Survey receivers screw onto a threaded steel stud on our boat's instrument plate. Please design the seat round that stud: the receiver tightens down on it, and it should take the tipping load so that the stud doesn't.

Heights are from the plate's top face. The plate has a 9 mm hole, and an M8 screw comes up through it into the stud. The stud's shank is 16 mm across, and its lower end sits at height 4. The shank ends at 13, a neck 12.6 mm across follows, and the 5/8-11 thread starts at 18. The nearest neighbour is a cable notch, 28 mm from the axis.

Load: a 1.5 kg receiver whose weight acts sideways 300 mm up when the boat lies over, so 4.5 N m. Salt water and sun. 120 a year.

The seat is a thick ring, so it is turned from bar. Acetal suits it: it doesn't corrode beside the steel stud, and the load is light. It must be a black, UV-stabilised grade, because plain acetal chalks and cracks in the sun.

The top face lies at 14 mm, above the end of the stud's shank and below the thread. The receiver's thread is at least 13.4 mm across inside, so its mouth runs on past the stud's thread, over the 12.6 mm neck, and meets the seat before it can meet the shank. The outside is 38 mm, which stays 9 mm clear of the cable notch. A 3 mm chamfer at the top leaves a flat ring from 16.5 to 32 mm. Tipping adds 4.5 N m / 2,990 mm³ = 1.5 MPa at the edge of that ring. The seat can only push, so the receiver must be screwed down with at least 1.5 MPa x 590 mm² = 890 N, which takes about 4 N m by hand. The edge then bears 3 MPa, which is still little for acetal.

Inside, a 16.5 mm bore takes the shank with 0.25 mm a side. It ends on a floor 4 mm thick with a 9 mm hole. The M8 screw pulls the stud down on this floor, so one screw clamps plate, seat and stud together. Tighten it to 4 N m only, with threadlocker: that gives about 2.5 kN, or 22 MPa under the stud's foot, whose flat is 15 mm across. The 16 N m usual for a stainless M8 would put about 88 MPa there and crush the acetal, which yields near 65 MPa.

The part in CadQuery (millimetres):

```python
"""Receiver boss."""

import cadquery as cq

MOUNT_D = 38
MOUNT_H = 14
MOUNT_PROFILE = [(4.5, 0), (MOUNT_D / 2 - 0.5, 0), (MOUNT_D / 2, 0.5), (MOUNT_D / 2, MOUNT_H - 3), (MOUNT_D / 2 - 3, MOUNT_H), (8.25, MOUNT_H), (8.25, 4), (4.5, 4)]

result = (
    cq.Workplane("XZ")
    .polyline(MOUNT_PROFILE)
    .close()
    .revolve(360, (0, 0, 0), (0, 1, 0))
)
```
